In the clamp of a climbing robot, a screw pushes a carriage through a coil spring, so that a wheel can ride over stubs. The part wanted here keeps that spring straight and ends its squeeze. The datum is the face of the carriage wall on which the spring stands.

- Wall: 10 mm thick, with a 14 H7 hole on the spring's axis, chamfered 0.4 mm at the datum face.
- Spring: 20 mm inside, 28 outside, 39 mm long as fitted, solid at 26 mm.
- A flat plate with a 9 mm hole presses on its far end. It must be stopped 34 mm from the wall.
- An 8 mm screw turns on the same axis, right through, and must not rub.
- Load: up to 850 N along the axis when the plate arrives.
- Dust and damp.
- Sixty are needed each year.

All surfaces share one axis, so I turn it from 6061-T6 bar in one piece with its stop.

The body is 19 mm across, 0.5 mm clear of the spring all round, and 34 mm long. Its end face therefore meets the plate 8 mm before the coils go solid. A 1 mm chamfer at that end keeps coils from catching.

A 14.04 mm pilot, 6 mm long, presses into the wall's hole, so no screw is needed. The load doesn't rest on the press fit: it passes through the shoulder between the hole's chamfer, 14.8 mm across, and 19 mm, an area of about 112 mm², at 850/112 = 7.6 MPa.

The bore is 11 mm, which leaves 1.5 mm round the turning screw. That thins the pilot's wall to 1.5 mm, enough for a part that is only located there.

The model, in build123d:

```python
"""Spring guide."""

from build123d import *

LEAD_IN = 0.4  # chamfer at the pilot's free end
PRESS = 0.02
SPRING_L = 39
SPRING_PLAY = 5
SPRING_GUIDE = (11, 19, 14, 6)


def half_section(points):
    with BuildSketch(Plane.XZ) as section:
        Polygon(*points, align=None)
    return section.sketch


def spring_guide_profile():
    """It centres the spring, and its end stops the spring plate."""
    bore, r, pilot, e = SPRING_GUIDE[0] / 2, SPRING_GUIDE[1] / 2, (SPRING_GUIDE[2] + 2 * PRESS) / 2, LEAD_IN
    foot, end = -SPRING_GUIDE[3], SPRING_L - SPRING_PLAY
    return [(bore, foot), (pilot - e, foot), (pilot, foot + e), (pilot, 0), (r, 0), (r, end - 1), (r - 1, end), (bore, end)]


with BuildPart() as guide:
    revolve(half_section(spring_guide_profile()), Axis.Z)

result = guide.part
```
